An air slide pushes a small roller on to a steel ramp to press a plate down. Its running surface is two bought polyurethane rings, each 18 bore, 26 outside and 7 wide. Design the hub that carries them.

Measured from the roller's middle, in mm: the hub turns on a fixed stainless steel pin of 9.96 diameter, between two cheeks at ±8.2. The rings must not creep sideways or rub on the cheeks. They are squeezed by up to 0.7 against the ramp, and nothing hard may touch it.

The load is normally 90 N, and 150 N at the tightest setting. The hub rolls about 10 mm each way in every cycle, at up to 300 mm/s. Clean indoor air. 20 a year.

Short, slow strokes don't need a ball bearing. A plain bronze hub on the pin sees 150 N over 10 × 16 mm, or 0.9 MPa. The bore is 10 mm, which gives 0.04 mm of running play.

The hub is 16 mm long and has 0.4 mm of end play between the cheeks. Its seats are 18.4 mm, so the 18 mm rings are stretched on and grip. A collar 1 mm wide and 20 mm across parts them. Rings and collar take up 15 mm, so the hub stands out 0.5 mm at each end and keeps the rubber off the cheeks. The collar lies 3 mm below the running surface and can't reach the ramp at 0.7 mm of squeeze.

Bore, collar and one seat are turned in one chucking. The hub is then parted and held on that seat to turn the other.

CAD program (build123d, mm):

```python
"""Roller. The hub that runs on the pin; its collar parts the two tyres."""

from build123d import *

DOWEL_LEAD_IN = 0.3


def pair(pitch, middle=0):
    return (middle - pitch / 2, middle + pitch / 2)


ROLLER_W = 16
TYRE_GAP = 1
HUB_D = 18.4
HUB_COLLAR_D = 20
PIN_BORE = 10


def profile(plane, corners):
    """A sketch on plane through corners (u, v), or (u, v, radius) where one is rounded."""
    with BuildSketch(plane) as sketch:
        Polygon(*[c[:2] for c in corners], align=None)
        for u, v, radius in (c for c in corners if len(c) == 3):
            fillet(sketch.vertices().sort_by_distance((u, v, 0))[0], radius)
    return sketch.sketch


def turn(corners, mode=Mode.ADD):
    """Revolves the half section through corners (diameter, z) about z."""
    revolve(profile(Plane.XZ, [(d / 2, z) for d, z in corners]), Axis.Z, mode=mode)


with BuildPart() as roller:
    Cylinder(HUB_D / 2, ROLLER_W)
    Hole(PIN_BORE / 2)
    chamfer(roller.edges().filter_by(GeomType.CIRCLE), DOWEL_LEAD_IN)
    z0, z1 = pair(TYRE_GAP)
    turn([(HUB_D, z0), (HUB_COLLAR_D, z0), (HUB_COLLAR_D, z1), (HUB_D, z1)])

result = roller.part
```
